- First reduction in a toy gearbox; turns the drive through a right angle and slows it 4.5 to 1.
- Datum: own axis; Z 0 is the level of the motor's axis, which crosses it.
- Driven by an acetal pinion on the motor: 8 teeth, module 0.5, 20°, shift +0.5, tip radius 2.65. It lies from 3.6 to 10.5 mm off the axis.
- Drives an acetal wheel of 34 teeth, module 0.5, from Z −1 to +1, centre distance 10.65, at 4.25 to 1.
- Turns on a fixed 1.5 mm steel axle between stops 4 mm across at Z −4.2 and +1.6.
- Behind the mesh with the motor's pinion, 8.6 mm off the axis, a 2.4 mm pad of the case ends at Z −4.3.
- The next axle, 1.5 mm thick, stands 10.65 mm away.
- Motor: 11,000 rpm; 0.15 mN m running, 1.2 stalled. Greased.
- 100,000 a year.

A ratio of 4.5 on 8 teeth needs 36 crown teeth, and 4.25 into 34 needs an 8-tooth pinion. Both are moulded as one PA6 piece, which runs against acetal on each side.

The crown's teeth fill only a ring from 8.6 to 9.6 mm radius. Their flank angle changes with radius and falls to zero at 8.46 mm, so teeth further in would have no working flank. Outside, the rim stays 0.3 mm clear of the next axle. The teeth reach 1 mm into the pinion.

A 1.35 mm disc backs them and runs on the stop at Z −4.2, where the tooth force pushes it. The bore's play alone would let the disc tip over the stop's edge, 2 mm off the axis, by 0.15 / 5.6 × (9.1 − 2) = 0.19 mm at the teeth; the pad behind the mesh stops it at 0.1 mm. The small pinion ends at Z 1.4, 0.2 mm short of the other stop. At stall its teeth carry 1.2 × 4.5 / 2 = 2.7 N. The bore is 1.65 mm for a free fit on the axle.

The model, in CadQuery:

```python
"""Crown gear."""

import math
import cadquery as cq

SLIDE_PLAY = 0.15           # where a moulding turns or slides on drawn or ground steel
BACKLASH = 0.12             # modules, off each tooth
MODULE = 0.5
PINION_TEETH = 8
CROWN_TEETH = 36
PINION_SHIFT = 0.5
PINION_TIP_R = 2.65
CROWN_INNER_R = 8.6
CROWN_OUTER_R = 9.6
CROWN_TIP, CROWN_ROOT, CROWN_BACK, CROWN_PINION_END = 1.65, 2.85, 4.2, 1.4   # from the motor's axis
AXLE_D = 1.5


def polar(radius, angle):
    return radius * math.cos(math.radians(angle)), radius * math.sin(math.radians(angle))


def gear_outline(plane, module, teeth, shift, tip_r):
    """Involute teeth of 20 degrees, the first on +X."""
    pressure, pitch_r = math.radians(20), module * teeth / 2
    base_r, root_r = pitch_r * math.cos(pressure), pitch_r - module * (1.25 - shift)
    foot_r = max(base_r, root_r + 0.1)
    thickness = module * (math.pi / 2 + 2 * shift * math.tan(pressure) - BACKLASH)

    def flank(radius):
        roll = math.acos(min(base_r / radius, 1))
        return math.degrees(thickness / (2 * pitch_r) + math.tan(pressure) - pressure - math.tan(roll) + roll)

    outline = plane.moveTo(*polar(root_r, -flank(root_r)))
    for middle in (k * 360 / teeth for k in range(teeth)):
        (_, foot_1, mid_1, tip_1), (root_2, foot_2, mid_2, tip_2) = [
            [polar(r, middle + side * flank(r)) for r in (root_r, foot_r, (foot_r + tip_r) / 2, tip_r)]
            for side in (-1, 1)
        ]
        outline = (
            outline.lineTo(*foot_1)
            .threePointArc(mid_1, tip_1)
            .lineTo(*tip_2)
            .threePointArc(mid_2, foot_2)
            .lineTo(*root_2)
            .lineTo(*polar(root_r, middle + 360 / teeth - flank(root_r)))
        )
    return outline.close()


def crown_tooth(radius):
    """The rack tooth that the pinion rolls on at this radius of the crown."""
    pressure, pitch_r = math.radians(20), MODULE * PINION_TEETH / 2
    rolling_r = radius * PINION_TEETH / CROWN_TEETH
    angle = math.acos(pitch_r * math.cos(pressure) / rolling_r)
    pinion_half = MODULE * (math.pi / 2 + 2 * PINION_SHIFT * math.tan(pressure)) / (2 * pitch_r) + math.tan(pressure) - pressure - math.tan(angle) + angle
    half = math.pi * radius / CROWN_TEETH - rolling_r * pinion_half - MODULE * BACKLASH / 2
    corners = [(half + (level - rolling_r) * math.tan(angle), -level) for level in (CROWN_ROOT, CROWN_TIP)]
    corners += [(-y, z) for y, z in corners[::-1]]
    return cq.Wire.makePolygon([cq.Vector(radius, y, z) for y, z in corners], close=True)


tooth = cq.Solid.makeLoft([crown_tooth(CROWN_INNER_R), crown_tooth(CROWN_OUTER_R - 0.05)])
teeth = cq.Workplane("XY").polarArray(0, 0, 360, CROWN_TEETH).eachpoint(lambda place: tooth.moved(place))

pinion = gear_outline(
    cq.Workplane("XY", origin=(0, 0, -CROWN_ROOT)), MODULE, PINION_TEETH, PINION_SHIFT, PINION_TIP_R
).extrude(CROWN_ROOT + CROWN_PINION_END)

bore = (
    cq.Workplane("XY", origin=(0, 0, -CROWN_BACK))
    .circle((AXLE_D + SLIDE_PLAY) / 2)
    .extrude(CROWN_BACK + CROWN_PINION_END)
)

result = (
    cq.Workplane("XY", origin=(0, 0, -CROWN_BACK))
    .circle(CROWN_OUTER_R)
    .extrude(CROWN_BACK - CROWN_ROOT)
    .union(teeth)
    .union(pinion)
    .cut(bore)
)
```
